Two motor cables, each 10 mm thick, have to cross the front of a reducer's pedestal, 92 above the floor, without being trodden on or burnt by spatter. Design the guard for that stretch.

Measure from the inner face of the upright at the left. The pedestal's front wall starts there and runs 365 to a corner, where the cables turn back along its side. A steel cross member forms a shelf 110 deep at the foot of the wall, which is steel too. The cables arrive from another pipe that ends 5 from the upright and about 30 farther forward. Two thinner cables part from them there and go up the wall, 27 from the upright. The motor cables are pulled in after painting, and may have to be replaced one day. One per machine, 60 a year.

A plain piece of one-inch pipe does this: 33.7 outside, 3.2 wall, S235, sawn to 280, laid in the corner between the shelf and the wall, and welded to the wall. A round bore has no edges along its length to catch a cable, and the wall stands boots and spatter. Its sawn ends are another matter: a saw leaves them sharp, and the cables are pulled over them and bend there. So before the pipe is welded on, the bore is deburred at both ends and its edges are rounded to 1.

The bore is 27.3. The two cables fill 2 × 10² / 27.3² = 27% of it, so either can be pulled out past the other.

The length comes from the bends at its ends. The pipe starts 60 from the upright, which leaves 55 for the cables to shift sideways from the pipe before it, and lets the two thin ones turn upward. It stops 25 before the corner, so that the cables can swing round it.

These gaps have a price: the pipe leaves the motor cables bare to spatter for the 55 before it and the 25 after it. Once they are pulled in, they are wrapped there in silicone-coated glass-fibre sleeve of the kind that closes round a cable, so that it comes off again when one is replaced.

The part in OpenSCAD (millimetres):

```openscad
// Front pipe. It runs along +Z here; z = 0 is its left end, 60 from the upright.

$fn = 96;

PIPE_D = 33.7;
PIPE_WALL = 3.2;
FRONT_PIPE_L = 280;
BORE_EDGE_R = 1;  // the cables are pulled over the bore's ends and bend there

// The wall's section, with its two bore corners rounded.
module wall_profile(d, wall, length, edge_r) {
    edge_x = d / 2 - wall + edge_r;
    hull() {
        for (y = [edge_r, length - edge_r])
            translate([edge_x, y])
                circle(edge_r);
        translate([edge_x, 0])
            square([wall - edge_r, length]);
    }
}

rotate_extrude()
    wall_profile(PIPE_D, PIPE_WALL, FRONT_PIPE_L, BORE_EDGE_R);
```
